A hinged flap on a forklift's carriage is pushed in by the arriving pallet and so reports it; 400 brackets a year are needed to carry the flap's parts. All sizes are from the hinge axis. The carriage bar's front face lies 40 mm behind, and its top edge 30 mm below. Two separate hinge ears, 34 mm apart inside, are to be attached to the bracket. An M12 proximity switch, 62 mm long, lies level 22 mm below the axis and points forward. A coil spring of 10 mm diameter stands 24 mm behind the axis on the flap, 8.5 mm above the axis. It needs 30.5 mm of height at rest and pushes up with at most about 20 N.

Spring, switch and ears all need a fixed place relative to the hinge, and one bent strip gives it: a back plate on the bar with a short roof over the spring. It is laser-cut from 3 mm S235 and bent once.

- It is 34 mm wide, so the ears weld straight onto its edges and their spacing is set by the part.
- The roof's underside lies 39 mm above the axis, which is 8.5 + 30.5. It reaches forward over the spring and has an M4 thread for a screw that centres it. 20 N bends it to only about 5 MPa.
- Two M5 screws, 42 and 60 mm below the axis, hold it to the bar.
- The switch screws into an M12 x 1 thread in the part that stands above the bar. Its barrel clears the bar's top by 2 mm, so the bar needs no hole for it.

The part in OpenSCAD (millimetres):

```openscad
// Flap bracket.

$fn = 96;

CLEAR_5 = 5.5;  // clearance hole
SENSOR_D = 12;
BAR_Y = [55, 95];
FLAP_Y = 15;
CLEVIS_W = 40;
CLEVIS_T = 3;
CLEVIS_Z = [-70, 42];
CLEVIS_ROOF = 15;
CLEVIS_BACK = BAR_Y[0] - FLAP_Y;
CLEVIS_SCREW_Z = [-42, -60];
FLAP_SENSOR = [-8, -22];
FLAP_SPRING_Y = 24;

t = CLEVIS_T;
back = CLEVIS_BACK;
eps = 0.01;

// The area (y, z) under one face of the bent sheet, with bend radius r.
module under(r, extra = 0) {
    bend = [back - 2 * t, CLEVIS_Z[1] - 2 * t];
    low = [CLEVIS_ROOF - extra, CLEVIS_Z[0] - extra];
    hull() {
        translate(bend) circle(r);
        polygon([low, [bend[0] + r, low[1]], [low[0], bend[1] + r]]);
    }
}

// The section of the bent sheet.
module folded() {
    difference() {
        under(2 * t);
        under(t, eps);
    }
}

// A hole through the back, along y.
module back_hole(diameter, z) {
    translate([0, back + eps, z])
        rotate([90, 0, 0])
            cylinder(d = diameter, h = t + 2 * eps);
}

difference() {
    rotate([90, 0, 90])
        linear_extrude(CLEVIS_W - 2 * t, center = true)
            folded();

    for (z = CLEVIS_SCREW_Z)
        back_hole(CLEAR_5, z);
    back_hole(SENSOR_D, FLAP_SENSOR[1]);
    translate([0, FLAP_SPRING_Y, CLEVIS_Z[1] - t - eps])
        cylinder(d = 4, h = t + 2 * eps);
}
```
